This piece is the foot of a robot's pedestal on a concrete floor: a square column 350 mm across, with corners rounded to 30 mm, stands on its middle, and four ribs 20 mm thick run along its centre lines from 175 to 375 mm out. Measured from the column's axis, four M20 anchors are already set at ±315 mm both ways, installers want places for a few more where a floor is poor, and the whole foot must stay within 900 mm square. The robot overturns it with up to 17 kN m in any direction while 10 kN of weight holds it down, its tool works 2.5 m away so that any tilt shows there, and 1,000 are needed a year for dusty welding cells.

Tilt matters more than strength here. With 390 mm from axis to edge, the two far anchors pull (17 − 10 × 0.39) / (2 × 0.705) = 9.3 kN each. That bends the corner over about 210 mm; on a strip 300 mm wide and 30 mm thick it makes 43 MPa. A 20 mm plate would survive too, but it would bend 3.4 times as far, so I keep 30 mm.

Mild steel S235 welds well to the column, and a flame-cut square needs no tooling. The 780 mm side leaves 15 mm beyond each rib for its end weld. Holes of 22 mm give the M20 anchors some play, since they were set before the plate arrives. Four spare holes lie at 315 mm, 50 mm beside the centre lines, so a 37 mm washer clears the rib by 21 mm. The corners are rounded to 10 mm.

The part in CadQuery (millimetres):

```python
"""Floor plate."""

import cadquery as cq


def grid(xs, ys):
    return [(x, y) for x in xs for y in ys]


def both(v):
    return (-v, v)


CLEARANCE = {3: 3.4, 4: 4.5, 5: 5.5, 6: 6.6, 8: 9, 10: 11, 12: 13.5, 16: 17.5, 20: 22}
FLOOR_W, FLOOR_T = 780, 30
ANCHORS = grid(both(315), both(315))
SPARE_HOLES = [(50, -315), (315, 50), (-50, 315), (-315, -50)]

result = (
    cq.Workplane("XY")
    .rect(FLOOR_W, FLOOR_W)
    .extrude(FLOOR_T)
    .edges("|Z")
    .fillet(10)
    .faces(">Z")
    .workplane(origin=(0, 0, FLOOR_T))
    .pushPoints(ANCHORS + SPARE_HOLES)
    .hole(CLEARANCE[20])
)
```
